Design the plate on which a welded, turning column stands. Sixty are needed a year.

Datum: slewing axis, x to the right, y to the back.
- Below: a turntable with twelve M16 threads on Ø570, the first 15° from x, and two Ø12 dowels on the same circle at 60° and 240°. A 1 mm laminated shim lies at each bolt to set the column plumb.
- Above: two tubes, 100 × 250 mm, centred at x ±145, y 20, welded on.
- Through it: a cable bundle of about Ø70 near the axis, and a grease line with its union at (108, 187).
- On top: four M6 spacers on Ø570 at 0°, 90°, 180° and 270°; M6 earth screws at (−70, 134) and (−25, 146).
- A skirt of Ø650 inside surrounds it.

Loads: 5.2 kN·m of tilt and 3 kN·m of twist.

Tilt on twelve bolts pulls or presses the worst one with 2 × 5,200 / (12 × 0.285) = 3 kN. The front bolts stand about 170 mm from the nearest tube corner. Over a strip 100 mm wide and 20 mm thick this bends the plate to about 77 MPa, so 20 mm of S235 is enough.

The plate is laser-cut to Ø620, inside the skirt. Welding will bow it. Since shims take up the bow at each bolt, it needs no facing with the whole column on a machine. Bolt holes, dowel holes and M6 threads are made after welding, so they are not pulled out of place.

A 160 × 200 mm opening with 30 mm corners passes the cables, and a Ø40 hole gives the grease union room. Under each tube there is a 200 × 60 mm slot.

CAD program (build123d, mm):

```python
"""Foot."""

import math
from functools import cache
from build123d import *

def ring(count, pitch_d, start=0, centre=(0, 0)):
    """Points at even steps on a circle."""
    turns = [math.radians(start + 360 * k / count) for k in range(count)]
    return [(centre[0] + pitch_d / 2 * math.cos(a), centre[1] + pitch_d / 2 * math.sin(a)) for a in turns]


def pair(x, y=0):
    """A point and its mirror image."""
    return [(-x, y), (x, y)]


CLEAR = {3: 3.4, 4: 4.5, 5: 5.5, 6: 6.6, 8: 9, 10: 11, 12: 13.5, 16: 17.5}
EARTH_AT = {"base": (-55, 290), "column": (-70, 134), "carriage": (0, -365), "arm": (20, 160), "gripper": (80, -85)}  # M6
CLIP_ALONG = 45
CLIP_ASIDE = 12
RING_PORT_OUT = 216
RING_PORT_ANGLE = 60
RING_PORT = ring(1, 2 * RING_PORT_OUT, RING_PORT_ANGLE)[0]
FOOT_D, FOOT_T, FOOT_HOLE, FOOT_PORT = 620, 20, (160, 200), 40
FOOT_BOLTS, FOOT_DOWELS, COVER_SCREWS = ring(12, 570, 15), ring(2, 570, 60), ring(4, 570)
COLUMN_W = 390
POST_W = 100
POST_D = 250
POST_Y = 20
POST_X = (COLUMN_W - POST_W) / 2
UP = (0, 0, 1)
CUT = Mode.SUBTRACT


def facing(way, level, points=((0, 0),)):
    """Places on a face that looks along way; level is its coordinate, the points give the other two."""
    axis = [abs(v) for v in way].index(1)
    return [Plane((*p[:axis], level, *p[axis:]), z_dir=way).location for p in points]


def moved(points, x=0, y=0):
    return [(a + x, b + y) for a, b in points]


def drill(places, d, depth):
    with Locations(*places):
        Cylinder(d / 2, depth, align=(Align.CENTER, Align.CENTER, Align.MAX), mode=CUT)


@cache
def make_foot():
    with BuildPart() as foot:
        with BuildSketch():
            Circle(FOOT_D / 2)
            with Locations((0, POST_Y)):
                RectangleRounded(*FOOT_HOLE, 30, mode=CUT)
                with Locations(*pair(POST_X)):
                    SlotOverall(POST_D - 50, POST_W - 40, rotation=90, mode=CUT)
        extrude(amount=FOOT_T)
        drill(facing(UP, FOOT_T, FOOT_BOLTS), CLEAR[16], FOOT_T)
        drill(facing(UP, FOOT_T, FOOT_DOWELS), 12, FOOT_T)
        drill(facing(UP, FOOT_T, [RING_PORT]), FOOT_PORT, FOOT_T)
        drill(facing(UP, FOOT_T, COVER_SCREWS + moved([(0, 0), (CLIP_ALONG, CLIP_ASIDE)], *EARTH_AT["column"])), 6, FOOT_T)
    return foot.part


result = make_foot()
```
